- Steadies the front of a nutrunner's output shaft inside its guard tube.
- Datum: the tube's mouth. The seat is a 26 mm bore, from 4.5 to 23 mm inside; a lip seal fills the space in front.
- The shaft is quenched steel, ground to 21.9 mm, and turns at up to 740 rpm in both directions.
- Ball bearings 126 mm further back carry the shaft's other end and all its thrust.
- A socket of 0.3 kg sits on the drive end, 143 mm in front of this part's middle. With the shaft's own weight, that puts about 10 N on it when the spindle lies level, besides knocks.
- Greased at assembly; no relubrication.
- 1,500 a year, one to a spindle.

With 10 N and a surface speed of π × 0.022 × 740 / 60 = 0.85 m/s, a greased plain bearing is ample. It needs only a 2 mm wall, which keeps the tube slim, and bronze tolerates knocks and brief dry running against a ground steel shaft.

The bush is turned from phosphor bronze tube, bore and outside in one chucking, so they are concentric. Its length of 18 mm nearly fills the seat. The load does not ask for that; the length guides the shaft and spreads a sideways knock.

The outside is 26.04 mm, a 0.04 mm press in the tube. The bore is made 22 mm, with 0.1 mm of play on the shaft. Even if pressing in closes it by the full 0.04 mm, 0.06 mm is left at mid-tolerance for grease. Chamfers of 0.5 mm at both ends ease pressing and lead the shaft in, and either end can go first.

The model, in CadQuery:

```python
"""Front bush. z = 0 is its rear end, 23 mm inside the tube's mouth, and z runs toward the mouth."""

import cadquery as cq

LEAD_IN = 0.5
BUSH_LENGTH = 18
BUSH_D = 26
BUSH_PRESS = 0.04
SLEEVE_D = 22

bush = (
    cq.Workplane("XY")
    .circle((BUSH_D + BUSH_PRESS) / 2)
    .circle(SLEEVE_D / 2)
    .extrude(BUSH_LENGTH)
    .faces("<Z or >Z")
    .edges()
    .chamfer(LEAD_IN)
)

result = bush
```
